Lamps and a camera look out of a sealed crawler through round glasses. This ring holds one glass in its wall.

- Glass 22 in diameter and 3 thick, between two O-rings 19 x 1.5.
- They lie in a recess 22.4 in diameter and 5.3 deep, in an aluminium wall. The wall round it is flat and may be drilled.
- Behind the glass: a lamp lens 16.5 across with a 45° beam, or a 12 mm camera.
- The next window's centre is 35 away, and the nearest edge of the wall 18 from the centre.
- 0.8 bar from inside, and scraping along pipe walls.
- A scratched glass must be changed with a hand tool, and the seals then need the same squeeze as before.
- 800 a year.

A plain ring, 800 a year, is a bar-turning job; I use 6061, anodised black against glare.

The ring is flat behind and bears on the wall itself. The recess, not the screws' torque, therefore sets the squeeze: 5.3 less 3 of glass leaves 1.15 for each 1.5 mm O-ring, 23 %, every time the glass is changed.

The opening is 17, just wider than the lamp's lens, and covers the glass's edge by 2.5 all round. A 1.5 chamfer opens the mouth to 20, so that less of the beam's edge is cut off.

Three M3 screws on a 28 circle clear the recess and keep their heads within the ring's 34 mm, which leaves 1 mm to the next bezel. Inside pressure pushes with 0.08 × 394 = 32 N, about 11 N a screw. At 3 mm thick the ring stands little proud of the wall.

The part in CadQuery (millimetres):

```python
"""Window bezel."""

import cadquery as cq

CLEARANCE = {3: 3.4, 4: 4.5, 5: 5.5}
LEAD_IN = 0.3
BEZEL_D = 34
BEZEL_T = 3
BEZEL_PCD = 28
WINDOW_D = 17

bezel = (
    cq.Workplane("XY")
    .circle(BEZEL_D / 2)
    .circle(WINDOW_D / 2)
    .extrude(BEZEL_T)
    .faces(">Z")
    .edges(cq.selectors.RadiusNthSelector(-1))
    .chamfer(LEAD_IN)
    .faces(">Z")
    .edges(cq.selectors.RadiusNthSelector(0))
    .chamfer(1.5)
    .faces(">Z")
    .workplane(origin=(0, 0, 0))
    .polarArray(BEZEL_PCD / 2, 180, 360, 3)
    .hole(CLEARANCE[3])
)

result = bezel
```
